- Lets a robot push a drinks bottle, 60 to 70 mm across, along the floor; carries the servo gate that shuts it in, and an upright marker rod.
- Datum: centre of the deck's round front recess (radius 38.5 mm), on the deck's top; x rearward, y right, z up.
- Deck holes: 3.4 mm at (22.3, ±35).
- Marker rod: 6.35 mm, at (43, 0), removable.
- Servo: body 22.8 mm along y and 12.2 high; tabs 32 × 2.4 centred at x -33.2, y 56.4, with 2.2 mm holes 28 apart; output at y 61.9, z 10.1.
- Gate arm, when down: between x -47.5 and -44, 6.6 high, reaching y -43.1. Its end needs a stop.
- Loads: 4.5 N rearward at the bow's middle; 2.7 N forward at the arm's end; 2.3 N sideways at the front.
- 200 a year.

A U round the recess serves both the pushing and the gate. It prints flat in PETG, so the layers run along the bow and both legs. The bar is 6 × 6 mm. Its worst section is at the deck bolts, where 2.3 N at the tip, 73 mm away, gives 168 / 29 = 6 MPa.

The left leg ends in a fork with a 5.9 mm gap, which leaves the 3.5 mm arm over 1 mm each side. The front prong, 1.7 thick and 4 high, bends across the layers: 2.7 × 4 / 2.9 = 4 MPa.

On the right leg the servo drops into two slotted lugs. Its tabs lie on the rear cheeks. The bolts' heads pass through notches in the front cheeks and clamp the tabs directly, so no printed cheek is bent across the slot's play.

The rod's socket is 16 high and bored 6.7. Its set screw runs in a brass insert, since it is loosened often.

The part in build123d (millimetres):

```python
"""Guide. The origin is the centre of the bow, on the underside."""

import math
from build123d import *

M3_CLEAR = 3.4
M2_CLEAR = 2.4
LEAD_IN = 0.3
PRINT_PLAY = 0.4  # what a printed pocket is larger than the part that drops into it
DECK_Z = 13.5
GUIDE_X, GUIDE_R, GUIDE_BAR, GUIDE_TIP_X = -79.5, 38.5, 6, -130
GUIDE_SCREW_ANGLE = 57.5
GUIDE_SCREW_X = GUIDE_X + (GUIDE_R + GUIDE_BAR / 2) * math.cos(math.radians(GUIDE_SCREW_ANGLE))
GUIDE_SCREW_Y = (GUIDE_R + GUIDE_BAR / 2) * math.sin(math.radians(GUIDE_SCREW_ANGLE))
FORK_H, FORK_WALL, FORK_GAP, FORK_BACK = 4, 1.7, 5.9, 1.4
LUG_X, LUG_T, LUG_R, BRIDGE_H = -112.7, 6, 1.6, 4
LUG_NOTCH_D = 4.2  # passes the head of an M2 cap screw
DOWEL_X = -36.5
DOWEL_HOLE_D = 6.7
SOCKET_D, SOCKET_W, SOCKET_H = 10, 15.6, 16
DOWEL_SCREW_H = 9.5
INSERT_D = 4
SERVO_L = 22.8
SERVO_W = 12.2
SERVO_BACK = 18.2
TAB_SPAN, TAB_T, TAB_HOLES = 32, 2.4, 28
SERVO_Y, SERVO_Z = 56.4, DECK_Z + BRIDGE_H + SERVO_W / 2
SIDES = (-1, 1)
GUIDE_SCREWS = [(GUIDE_SCREW_X, sy * GUIDE_SCREW_Y) for sy in SIDES]
UP = (Align.CENTER, Align.CENTER, Align.MIN)

tip, lug, dowel = GUIDE_TIP_X - GUIDE_X, LUG_X - GUIDE_X, DOWEL_X - GUIDE_X
outer, lug_top = GUIDE_R + GUIDE_BAR, BRIDGE_H + SERVO_W
span = 2 * (SERVO_Y - GUIDE_R)
with BuildPart() as guide:
    with BuildSketch():
        Circle(outer)
        Rectangle(2 * outer, 2 * outer, align=(Align.MAX, Align.CENTER), mode=Mode.SUBTRACT)
        Rectangle(-tip, 2 * outer, align=(Align.MAX, Align.CENTER))
    extrude(amount=GUIDE_BAR)
    with BuildSketch():
        with Locations((dowel, 0)):
            SlotOverall(SOCKET_W, SOCKET_D, rotation=90)
    extrude(amount=SOCKET_H)
    with BuildSketch():
        Circle(GUIDE_R)
        Rectangle(-tip, 2 * GUIDE_R, align=(Align.MAX, Align.CENTER))
    extrude(amount=SOCKET_H, mode=Mode.SUBTRACT)
    # fork that takes the gate's tip
    back = tip + FORK_WALL + FORK_GAP
    with BuildSketch(Plane.XZ.offset(GUIDE_R)):
        with Locations((tip, GUIDE_BAR)):
            Rectangle(FORK_WALL, FORK_H, align=(Align.MIN, Align.MIN))
        with Locations((back, GUIDE_BAR)):
            Rectangle(FORK_BACK + FORK_H, FORK_H, align=(Align.MIN, Align.MIN))
        with Locations((back + FORK_BACK + FORK_H, GUIDE_BAR + FORK_H)):
            Circle(FORK_H, mode=Mode.SUBTRACT)
    extrude(amount=GUIDE_BAR)
    fillet(guide.edges().filter_by(Axis.Y).filter_by_position(Axis.Z, GUIDE_BAR + FORK_H - 0.01, GUIDE_BAR + FORK_H + 0.01), 0.5)
    # two slotted lugs on a bridge take the servo's tabs
    with BuildSketch(Plane.XY):
        with Locations((lug, SERVO_Y)):
            RectangleRounded(LUG_T, span, LUG_R)
    extrude(amount=lug_top)
    with Locations((lug, SERVO_Y, BRIDGE_H)):
        Box(SERVO_BACK * 2, SERVO_L + PRINT_PLAY, lug_top, align=UP, mode=Mode.SUBTRACT)
        with Locations((-PRINT_PLAY / 2, 0)):  # the tabs lie on the rear cheeks
            Box(TAB_T + PRINT_PLAY, TAB_SPAN + PRINT_PLAY, lug_top, align=UP, mode=Mode.SUBTRACT)
    with BuildSketch(Plane.YZ.offset(lug)):
        with Locations(*[(SERVO_Y + s * TAB_HOLES / 2, SERVO_Z - DECK_Z) for s in SIDES]):
            Circle(M2_CLEAR / 2)
    extrude(amount=LUG_T, both=True, mode=Mode.SUBTRACT)
    # the bolts' heads pass through the front cheeks and bear on the tabs; each notch opens toward the servo under a 45 degree roof
    r, eave, mouth = LUG_NOTCH_D / 2, LUG_NOTCH_D / 2 * math.sin(math.radians(45)), (TAB_HOLES - SERVO_L) / 2
    with BuildSketch(Plane.YZ.offset(lug)):
        for s in SIDES:
            with Locations((SERVO_Y + s * TAB_HOLES / 2, SERVO_Z - DECK_Z)):
                Circle(r)
                Polygon(*[(s * y, z) for y, z in ((0, -r), (eave, eave), (-mouth, 2 * eave + mouth), (-mouth, -r))][::s], align=None)
    extrude(amount=-LUG_T, mode=Mode.SUBTRACT)
    # dowel socket with its set screw, and the two bolts to the frame
    with Locations((dowel, 0, SOCKET_H)):
        CounterSinkHole(DOWEL_HOLE_D / 2, DOWEL_HOLE_D / 2 + LEAD_IN, SOCKET_H, 90)
    with BuildSketch(Plane.XZ):
        with Locations((dowel, DOWEL_SCREW_H)):
            Circle(INSERT_D / 2)
    extrude(amount=SOCKET_D, mode=Mode.SUBTRACT)
    with Locations(*[(x - GUIDE_X, y) for x, y in GUIDE_SCREWS]):
        Hole(M3_CLEAR / 2)

result = guide.part
```
